Pressure shell of a straight radiator valve, flow along +x. Datum: where pipe and neck (z) axes cross.
- Inlet, x −37.5: Rp1/2, 27 mm flats.
- Outlet, x 29: G3/4; 22 mm, 90° cone into 19.5 mm bore, 7 deep.
- Neck, z 23.5: M30×1.5 outside, 6 long; 22 mm recess 1 deep, 19 mm seal bore, M18×1 to z 13.5.
- Setting sleeve: 16.8 mm flange on z 12; 13.9 mm skirt to z 2; 2 mm-radius lug 6.35 off axis, 2.1 deep, 315° travel; eight marks.
- Disc: 9.6 mm contact, z 1.
- Ports, y ±18.5, z 6.3, 45° toward neck: 11.7×1.2 mm screw heads, M9×0.75, 9.6 mm seal bore; 8 mm retainer 8.8 deep; 6.5 mm probe bore to 16.
- Taps each side of a restriction: 0.8 m³/h at 1 bar.
- 10 bar, 120 °C; wall 25 mm behind axis; 100,000 yearly.

Water has to reach the seat from below, yet every passage must be straight and open to a mouth. I drill a 9.5 mm feed from the inlet, 24° downward, and ream a 6 mm orifice down into it from under the seat. A 4.8 × 7.6 mm slot leads from the 14 mm chamber to the outlet. It is narrower than one 45° step of the sleeve.

The feed's lower edge lies 18 mm below the axis, so the belly goes to 20 mm and stays clear of the wall.

At this volume I hot-forge the shell in CW617N brass with 3 mm blends, cut ends, ports and passages, then nickel-plate it. The metal around the drillings stays solid, which costs mass.

The tappings are 2.1 mm and run beside the needle: one ends in the feed, the other just inside the orifice. Around the M18 thread the neck has 2.5 mm of wall, which 10 bar loads to 1 × 9 / 2.5 = 3.6 MPa.

The model, in CadQuery:

```python
"""Body."""

from math import cos, radians, sin, tan
import cadquery as cq

PIPE = (20.955, 1.814, 18.65)  # ISO 7-1: Rp1/2 in the inlet, R1/2 on the tailpiece
UNION = (26.441, 1.814, 24.3)  # ISO 228: G3/4
HEAD = (30, 1.5, 28.5)  # M30 x 1.5 for a thermostatic head
INSERT = (18, 1, 17)
FINE = (9, 0.75, 8.2)  # gland and port screws
ALLOWANCE = 0.05  # on the diameter of the head thread: it brings that into class 6g, plating included; the other threads are drawn at nominal size
EDGE = 0.3  # small chamfers
POINT, JIG_POINT = tan(radians(20)), tan(radians(31))  # slopes of 140 and 118 degree drill points
INLET_X, OUTLET_X, UNION_FROM, BELLY = -37.5, 29, 20.4, 20
RUN_OUT_X, RUN_OUT_W, RUN_OUT_D = 20.2, 1.1, 24  # between the forged lip and the nut, where the union thread runs out
INLET_AF, HEX_CORNER_R, NECK_D, BLEND = 27, 3, 23, 3
COLLAR_Z, HEAD_Z = 17.5, 23.5  # threaded collar and the face that a head bears on
TRUNK = [  # x, height above the axis, depth below it, half width
    (-24, 11.3, 11.6, 11.4), (-20, 11.3, 12, 11.5), (-16, 11.3, 13.6, 11.7), (-12, 11.4, 15.4, 11.8), (-8, 11.8, 17.2, 11.9),
    (-4, 12.6, 19, 12), (0, 13.5, BELLY, 12), (4, 14, 19.4, 12), (8, 13.8, 16.6, 11.9),
    (12, 12.8, 13.4, 11.8), (16, 11.6, 11.9, 11.6), (20, 11.4, 11.8, 11.5), (24, 11.4, 11.8, 11.5)]
INLET_FACE = [(13.4, INLET_X), (15.8, INLET_X + 1.2)]  # radius, x
INLET_SHOULDER = [(15.8, -27), (13.2, -24.8), (13.1, -22.6), (10, -19.5)]
ARROW_X, ARROW_Y = -9.8, 12.3  # tip and top face of the raised flow arrow
ARROW = [(0, 0), (-3.4, 1.6), (-3.4, 0.55), (-8.6, 0.55), (-8.6, -0.55), (-3.4, -0.55), (-3.4, -1.6)]
PORT_Y, PORT_Z, PORT_TILT, SPOT_FACE_D, PORT_D = 18.5, 6.3, 45, 18, 12.4
BOSS_TIP = (2, -0.7, 15.4, 13.8, 6.8)  # out from the face, off its axis, width, height, corner radius
BOSS_ROOT = (6, -2.1, 17.2, 30, 7.5)  # out from the pipe axis, above it, width, height, corner radius
PORT_CORE, PORT_BORE, PORT_FLOOR, NEEDLE_ROOM, NEEDLE_ROOM_D = 8.8, 6.5, 16, 19, 3.2  # depths and bores
TAPPING_D = 2.1  # it runs beside the needle, which cannot plug it
TAPPINGS = [(-2, 23.2), (2, 21.4)]  # off the port's axis, depth: before and behind the orifice's edge
INLET_THREAD, INLET_DEPTH = 15, 17.5
INSERT_SEAL_D, INSERT_THREAD_Z, LEDGE_Z, CHAMBER_D = 19, 13.5, 12, 14
SEAT_Z, SEAT_D, SEAT_DEPTH, ORIFICE_D, ORIFICE_Z = 1, 9, 2, 6, -13  # the orifice is reamed from under the seat into the feed
CONE_D, NOSE_D, NOSE_DEPTH, OUTLET_D, OUTLET_DEPTH = 22, 19.5, 7, 18, 16
FEED_D, FEED_SLOPE, FEED_Z, FEED_L, FEED_PAST = 9.5, 24, -13, 27, 1.5  # drilling from the inlet down to the orifice
DRAIN_W, DRAIN_H, DRAIN_Z = 4.8, 7.6, 5  # slot from the chamber to the outlet, narrower than one step of the presetting
GROOVE = 2
SMALL_GROOVE = 1.5
GROOVE_WALL = 0.3
FLARE, SMALL_FLARE, LEAD = 0.5, 0.35, 1.7  # lead-ins open wider than their rings, and are 1.7 times as long as they flare
PLUG_SEAL_D, PLUG_L = 9.6, 5.2  # gland and port screws, under their heads
HEAD_ROOT_D, HEAD_ROOT, METRIC = 28.11, 0.25, 60  # form of the M30 x 1.5 thread, 6g
SCREW_SUNK = 0.1
SCREW_HEAD = 1.2
SETTINGS, TICK, OPEN_TICK, TICK_L = 8, 0.25, 0.6, 7
HOUSING_D = 22
PILOT = 1
TRACK_D = 16.9
TRACK_H = 2.2
LUG_R = 2
LUG_FILLET = 1.6
STOP_AT = 9.05
PIPE_PLANE = cq.Plane(origin=(0, 0, 0), xDir=(0, 0, -1), normal=(0, -1, 0))  # its upright is the pipe axis
PORT = cq.Location(cq.Plane(origin=(0, -PORT_Y, PORT_Z), xDir=(1, 0, 0),
                            normal=(0, -cos(radians(PORT_TILT)), sin(radians(PORT_TILT)))))
PORTS = [PORT, cq.Location((0, 0, 0), (0, 0, 1), 180) * PORT]
SEAT_EDGE = SEAT_D / 2 + EDGE
STEP = 360 / SETTINGS
PLUG_THREAD = PLUG_L + 1.5 * FINE[1]
PORT_SEAT = SCREW_SUNK + SCREW_HEAD
PORT_STEP = PORT_CORE + (FINE[2] - PORT_BORE) / 2 * JIG_POINT
HEAD_R = (HEAD[0] - ALLOWANCE) / 2
HEAD_START = COLLAR_Z - 1
PLUG_GROOVE = -GROOVE_WALL - SMALL_GROOVE
INSERT_GROOVE = -PILOT - GROOVE_WALL - GROOVE
OUTLET_END = [(UNION[0] / 2 - 1.2, OUTLET_X), (UNION[0] / 2, OUTLET_X - 1.2), (UNION[0] / 2, UNION_FROM), (UNION[0] / 2 - 3, UNION_FROM - 3)]
COLLAR = [(HEAD[0] / 2 - 1.1, HEAD_Z), (HEAD_R, HEAD_Z - 1), (HEAD_R, COLLAR_Z + 0.6), (NECK_D / 2, COLLAR_Z)]
NECK_MOUTH = [(HOUSING_D / 2, HEAD_Z), (HOUSING_D / 2, HEAD_Z - PILOT), (INSERT_SEAL_D / 2 + FLARE, HEAD_Z - PILOT),
              (INSERT_SEAL_D / 2, HEAD_Z - PILOT - LEAD * FLARE), (INSERT_SEAL_D / 2, HEAD_Z + INSERT_GROOVE), (INSERT[0] / 2, HEAD_Z + INSERT_GROOVE - 0.5)]
NECK_BORE = [(INSERT[2] / 2, LEDGE_Z), (CHAMBER_D / 2, LEDGE_Z), (CHAMBER_D / 2, SEAT_Z), (SEAT_EDGE, SEAT_Z), (SEAT_D / 2, SEAT_Z - EDGE)]
ORIFICE = [(SEAT_D / 2, SEAT_Z - SEAT_DEPTH), (ORIFICE_D / 2, SEAT_Z - SEAT_DEPTH - (SEAT_D - ORIFICE_D) / 2 * POINT), (ORIFICE_D / 2, ORIFICE_Z)]
INLET_MOUTH = [(PIPE[0] / 2 + EDGE, INLET_X), (PIPE[0] / 2, INLET_X + EDGE)]
OUTLET_BORE = [(CONE_D / 2, OUTLET_X), (NOSE_D / 2, OUTLET_X - (CONE_D - NOSE_D) / 2), (NOSE_D / 2, OUTLET_X - NOSE_DEPTH),
               (OUTLET_D / 2, OUTLET_X - NOSE_DEPTH)]
PLUG_MOUTH = [(PLUG_SEAL_D / 2 + SMALL_FLARE, 0), (PLUG_SEAL_D / 2, -LEAD * SMALL_FLARE), (PLUG_SEAL_D / 2, PLUG_GROOVE), (FINE[0] / 2, PLUG_GROOVE - EDGE)]
DOWN_FEED = cq.Vector(cos(radians(FEED_SLOPE)), 0, -sin(radians(FEED_SLOPE)))
FEED = cq.Plane(origin=cq.Vector(0, 0, FEED_Z) + DOWN_FEED * (FEED_PAST - FEED_L), normal=DOWN_FEED)


def turned(points, plane="XZ"):
    """The solid between an outline and its axis, the upright of the plane."""
    ends = [(0, z) for r, z in (points[-1], points[0]) if r]
    return cq.Workplane(plane).polyline([*points, *ends]).close().revolve(360, (0, 0, 0), (0, 1, 0))


def drill_end(d, z, way=-1, point=POINT):
    """The bottom of a drilled hole whose full diameter ends at z."""
    return [(d / 2, z), (0, z + way * d / 2 * point)]


def thread_end(thread, z):
    """The step from an inside thread to its core hole."""
    return [(thread[0] / 2, z), (thread[2] / 2, z)]


def raised(points, by):
    """An outline, moved along its axis."""
    return [(r, z + by) for r, z in points]


def plug_hole(z):
    """Lead-in, seal bore and thread for a gland or port screw whose head bears at z."""
    return raised([*PLUG_MOUTH, *thread_end(FINE, -PLUG_THREAD)], z)


def make_thread_turn(z, pitch, root, flat, deep, flanks):
    """One turn of a thread from z upward: a trapezoid that stands on the radius root and widens outward."""
    wide = flat + 2 * deep * tan(radians(flanks / 2))
    path = cq.Wire.makeHelix(pitch, pitch, root, center=cq.Vector(0, 0, z))
    return (
        cq.Workplane("XZ")
        .polyline([(root, z - flat / 2), (root + deep, z - wide / 2), (root + deep, z + wide / 2), (root, z + flat / 2)])
        .close()
        .sweep(path, isFrenet=True)
    )


def blend(body, other, radius=BLEND):
    """Join two solids and round the edges along which they meet."""
    old = cq.Compound.makeCompound([*body.edges().vals(), *other.edges().vals()])
    return (
        body.union(other)
        .edges()
        .filter(lambda e: cq.Vertex.makeVertex(*e.positionAt(0.5).toTuple()).distance(old) > 1e-3)
        .fillet(radius)
    )


def make_body_outside():
    """The body before it is bored: trunk, neck, bosses and ends, blended as they are forged."""
    outline = [(0, INLET_X), *INLET_FACE, *INLET_SHOULDER, (0, INLET_SHOULDER[-1][1])]
    profile = (
        cq.Sketch()
        .face(cq.Wire.makePolygon([cq.Vector(r, x, 0) for r, x in outline], close=True))
        .vertices(">>Y[-2]")
        .fillet(2.5)
    )
    hexagon = (
        cq.Workplane("YZ")
        .transformed(rotate=(0, 0, 30))
        .polygon(6, INLET_AF / cos(radians(30)))
        .extrude(INLET_X)
        .edges("|X")
        .fillet(HEX_CORNER_R)
    )
    inlet = (
        cq.Workplane(PIPE_PLANE)
        .placeSketch(profile)
        .revolve(360, (0, 0, 0), (0, 1, 0))
        .intersect(hexagon)
        .edges()
        .filter(lambda e: INLET_SHOULDER[0][1] <= e.Center().x <= INLET_SHOULDER[1][1] - 0.1)  # where the flats end
        .fillet(1.5)
    )

    sections = []
    for place, (out, up, width, height, corner) in ((PORT, BOSS_TIP), (cq.Location(cq.Plane.named("XZ")), BOSS_ROOT)):
        rounded = cq.Sketch().rect(width, height).vertices().fillet(corner)
        sections.append(rounded.moved(place * cq.Location((0, up, out))))
    boss = cq.Workplane("XY").placeSketch(*sections).loft()

    trunk = cq.Solid.makeLoft([
        cq.Wire.makeEllipse((above + below) / 2, half, cq.Vector(x, 0, (above - below) / 2), cq.Vector(1, 0, 0), cq.Vector(0, 0, -1))
        for x, above, below, half in TRUNK])
    body = cq.Workplane(obj=trunk)
    body = blend(body, turned([(NECK_D / 2, -BLEND), (NECK_D / 2, COLLAR_Z)]))
    for side in (0, 180):
        body = blend(body, boss.rotate((0, 0, 0), (0, 0, 1), side))
    body = blend(body, inlet)
    body = blend(body, turned(OUTLET_END, PIPE_PLANE))
    body = (
        body.union(turned(COLLAR))
        .edges("%CIRCLE")
        .filter(lambda e: abs(e.Center().z - COLLAR_Z) < 0.1)
        .fillet(2)
    )
    spot_face = cq.Workplane("XY").circle(SPOT_FACE_D / 2).extrude(2 * BOSS_TIP[0])
    for place in PORTS:
        body = body.cut(spot_face.val().moved(place))

    # flow arrow
    top = cq.Wire.makePolygon([cq.Vector(x, y, 0) for x, y in ARROW], close=True)
    foot = top.offset2D(1.5 * tan(radians(10)), "intersection")[0].moved(cq.Location((0, 0, -1.5)))
    arrow_plane = cq.Plane(origin=(ARROW_X, -ARROW_Y, 0), xDir=(1, 0, 0), normal=(0, -1, 0))
    return body.union(cq.Solid.makeLoft([top, foot], True).moved(cq.Location(arrow_plane)))


neck = [*NECK_MOUTH, *thread_end(INSERT, INSERT_THREAD_Z), *NECK_BORE, *ORIFICE]
inlet = [*INLET_MOUTH, *thread_end(PIPE, INLET_X + INLET_THREAD), *drill_end(PIPE[2], INLET_X + INLET_DEPTH, 1)]
outlet = [*OUTLET_BORE, *drill_end(OUTLET_D, OUTLET_X - OUTLET_DEPTH)]
port = [(PORT_D / 2, 0), (PORT_D / 2, -PORT_SEAT), *plug_hole(-PORT_SEAT), (FINE[2] / 2, -PORT_CORE), (PORT_BORE / 2, -PORT_STEP),
        (PORT_BORE / 2, -PORT_FLOOR), (NEEDLE_ROOM_D / 2, -PORT_FLOOR), *drill_end(NEEDLE_ROOM_D, -NEEDLE_ROOM)]

body = make_body_outside()
for k in range(round((HEAD_Z - HEAD_START) / HEAD[1]) + 1):  # head thread, in which the cap's moulded ridge runs
    body = body.cut(make_thread_turn(HEAD_START + k * HEAD[1], HEAD[1], HEAD_ROOT_D / 2, HEAD_ROOT, 1, METRIC))
run_out = (
    cq.Workplane(PIPE_PLANE)
    .moveTo(RUN_OUT_D / 2, RUN_OUT_X)
    .rect((UNION[0] - RUN_OUT_D) / 2, RUN_OUT_W, centered=False)
    .revolve(360, (0, 0, 0), (0, 1, 0))
)
body = body.cut(run_out).cut(turned(neck))
for bore in (inlet, outlet):
    body = body.cut(turned(bore, PIPE_PLANE))
feed = turned([(FEED_D / 2, 0), *drill_end(FEED_D, FEED_L, 1, JIG_POINT)])
body = body.cut(feed.val().moved(cq.Location(FEED)))
drain = cq.Workplane("YZ").center(0, DRAIN_Z).slot2D(DRAIN_H, DRAIN_W, 90).extrude(OUTLET_X - NOSE_DEPTH)
body = body.cut(drain)
for place, (off, depth) in zip(PORTS, TAPPINGS):
    tapping = cq.Workplane("XY", origin=(0, off, -PORT_FLOOR)).circle(TAPPING_D / 2).extrude(PORT_FLOOR - depth)
    body = body.cut(turned(port).val().moved(place)).cut(tapping.val().moved(place))

# the sleeve's lug runs round it, from one side of the stop to the other
track = (
    cq.Sketch()
    .circle(TRACK_D / 2)
    .push([(STOP_AT, 0)])
    .circle(LUG_R, mode="s")
    .reset()
    .vertices()
    .fillet(LUG_FILLET)
)
body = body.cut(cq.Workplane("XY", origin=(0, 0, LEDGE_Z)).placeSketch(track).extrude(-TRACK_H))

for k in range(SETTINGS):  # presetting scale; the bold tick, toward the outlet, is 8, fully open
    side = (TICK if k else OPEN_TICK) * 2 ** 0.5
    tick = (
        cq.Workplane("XY")
        .box(TICK_L, side, side)
        .rotate((0, 0, 0), (1, 0, 0), 45)
        .translate((HEAD[0] / 2, 0, HEAD_Z))
        .rotate((0, 0, 0), (0, 0, 1), k * STEP)
    )
    body = body.cut(tick)

result = body
```
